A machine's moving table runs on two parallel beds; this part is either of them. Datum: rail seat, bed middle. s is across, y to the rear.

- Carries a 15 mm guide rail, 730 long, M4 at 60 mm pitch, on s = -14, its middle at y = -20. It must be held straight.
- Rests on three cross members at y = -300, 20 and 360, with M5 threads at s = -32 and 20.
- A drive shaft crosses at y = 374, 17.5 above the seat; a 24 mm pulley flange must enter from the side. The shaft's bearing block stands on the rail's line, two M4 threads 30 apart.
- A belt runs at s = 20; a home switch with M3 screws sits at s = 34, y = 358.
- Deck panels 3 mm thick lie on both sides, undersides 37 above the seat.
- End plates close it at y = ±394.
- Load: up to 135 N down with the work off centre, and a 500 N buffer blow along y.
- 400 a year.

Rail and belt lie along one trough, so I extrude it in 6063-T6 and machine only what must be true. Two beds a machine use 315 m of section a year.

The floor is 8 mm thick, which gives the rail's screws an M4 thread 8 mm long. Beside the rail stands a shoulder 2.5 wide and 3 high. It is milled in one set-up with the seat, and the rail is pushed against it instead of being aligned by gauge.

The walls are 4 mm thick and 80 apart. At the top a 5 mm ledge reaches 64 mm from the middle on each side and takes the deck's M3 screws. An upstand fills the deck's 3 mm thickness, 0.5 mm short of its edge.

Holes of 25 mm through both walls pass the 24 mm flange. Screws into the cross members are countersunk in the floor; those of the bearing block are countersunk from below. The ends have M4 threads in the floor's thickness.

CAD program (build123d, mm):

```python
"""Y bed."""

from build123d import *

UP, DOWN, FRONT, BACK, LEFT, RIGHT = (0, 0, 1), (0, 0, -1), (0, -1, 0), (0, 1, 0), (-1, 0, 0), (1, 0, 0)
CUT = Mode.SUBTRACT


def both(width, middle=0):
    return middle - width / 2, middle + width / 2


PITCH = {3: 0.5, 4: 0.7, 5: 0.8, 6: 1, 8: 1.25}  # ISO metric coarse
CLEAR = {3: 3.4, 4: 4.5, 5: 5.5, 6: 6.6, 8: 9}  # ISO 273 medium
DRILL_POINT = 0.3
RAIL_W = 15
RAIL_PITCH = 60
SHOULDER, SHOULDER_H = (-RAIL_W / 2 - 2.5, -RAIL_W / 2), 3  # the milled edge that a rail is laid against, from its middle
FLANGE_D = 24
Y_RANGE = (0, 600)
DECK_L = 800
DECK_Z = 140
DECK_T = 3
SEAM = 0.5
LEDGE_T = 5
CROSS_Y = (-300, 20, 360)
BED_DECK_SCREW_Y = (-240, 0, 240)
FRONT_DECK_SCREW_Y = (-360, BED_DECK_SCREW_Y[0])
BED_Z = 100
BED_W = 80
BED_FLOOR = 8
BED_WALL = 4
BED_LEDGE_W = 128
BED_END_T = 6
BED_L, BED_OPENING, BED_DECK_SCREWS, BED_SCREWS = DECK_L - 2 * BED_END_T, 102, both(116), (-32, 20)
BED_END_SCREWS = [(s, -BED_FLOOR / 2) for s in both(60)]
Y_RAIL_S = -14
Y_RAIL_Y = -20
Y_RAIL_L = 730
Y_SENSOR_S = 34
SHAFT_Y = 374
SHAFT_Z = 17.5
SHAFT_WAY_D = FLANGE_D + 1  # in a bed's walls: passes the press's anvil, and then a pulley
PILLOW_SCREWS = both(30)
SADDLE_Y = -320
SADDLE_L = 128
SENSOR_SCREWS = both(17)
SENSOR_AHEAD = 14
Y_HOME = SADDLE_Y + Y_RANGE[1] + SADDLE_L / 2 + SENSOR_AHEAD


def disc(d, z, at=((0, 0),), mode=Mode.ADD):
    with Locations(*[(x, y, sum(z) / 2) for x, y in at]):
        Cylinder(d / 2, abs(z[1] - z[0]), mode=mode)


def taper(d, z, mode=Mode.ADD):
    with Locations((0, 0, sum(z) / 2)):
        Cone(d[0] / 2, d[1] / 2, z[1] - z[0], mode=mode)


def field(a, b, radius=0, mode=Mode.ADD):
    """A rectangle of a sketch, by its limits."""
    with Locations((sum(a) / 2, sum(b) / 2)):
        if radius:
            RectangleRounded(abs(a[1] - a[0]), abs(b[1] - b[0]), radius, mode=mode)
        else:
            Rectangle(abs(a[1] - a[0]), abs(b[1] - b[0]), mode=mode)


def seats(points, way, place=Pos()):
    return [place * Plane(Vector(point), z_dir=way).location for point in points]


def bore(points, way, d, depth, lead=0, point=False):
    with Locations(*seats(points, way)):
        disc(d, (-depth, 0), mode=CUT)
        if lead:
            taper((d, d + 2 * lead), (-lead, 0), CUT)
        if point:
            taper((0, d), (-depth - DRILL_POINT * d, -depth), CUT)


def countersunk(points, way, m, depth):
    bore(points, way, CLEAR[m], depth, lead=(2.24 * m - CLEAR[m]) / 2)  # ISO 10642 head


def tapped(points, way, m, depth, blind=True):
    bore(points, way, m, depth)
    if blind:
        bore(points, way, round(m - PITCH[m] + 0.01, 1), depth + 2 * PITCH[m], point=True)


def rail_holes(length, pitch=RAIL_PITCH):
    count = (length - 20) // pitch + 1
    return [pitch * (k - (count - 1) / 2) for k in range(count)]


top = DECK_Z - DECK_T - BED_Z
with BuildPart() as bed:
    with BuildSketch(Plane.XZ):
        field(both(BED_W + 2 * BED_WALL), (-BED_FLOOR, top))
        field(both(BED_LEDGE_W), (top - LEDGE_T, top))
        field(both(BED_OPENING - 2 * SEAM), (top, top + DECK_T))
        field(both(BED_W), (0, top + DECK_T), mode=CUT)
        field([Y_RAIL_S + s for s in SHOULDER], (0, SHOULDER_H))
    extrude(amount=BED_L / 2, both=True)
    tapped([(Y_RAIL_S, Y_RAIL_Y + y) for y in rail_holes(Y_RAIL_L)], UP, 4, BED_FLOOR, blind=False)
    tapped([(Y_SENSOR_S, Y_HOME + y) for y in SENSOR_SCREWS], UP, 3, BED_FLOOR, blind=False)
    tapped([(s, y, top) for s in BED_DECK_SCREWS for y in (FRONT_DECK_SCREW_Y[0], *BED_DECK_SCREW_Y)], UP, 3, LEDGE_T, blind=False)
    countersunk([(s, y) for s in BED_SCREWS for y in CROSS_Y], UP, 5, BED_FLOOR)
    countersunk([(Y_RAIL_S, SHAFT_Y + y, -BED_FLOOR) for y in PILLOW_SCREWS], DOWN, 4, BED_FLOOR)
    for s, way in zip(both(BED_W + 2 * BED_WALL), (LEFT, RIGHT)):
        bore([(s, SHAFT_Y, SHAFT_Z)], way, SHAFT_WAY_D, BED_WALL)
    bore([(BED_W / 2 + BED_WALL, Y_HOME, 8)], RIGHT, 9, BED_WALL)  # for the switch's lead
    for y, way in zip(both(BED_L), (FRONT, BACK)):
        tapped([(s, y, z) for s, z in BED_END_SCREWS], way, 4, 12)

result = bed.part
```
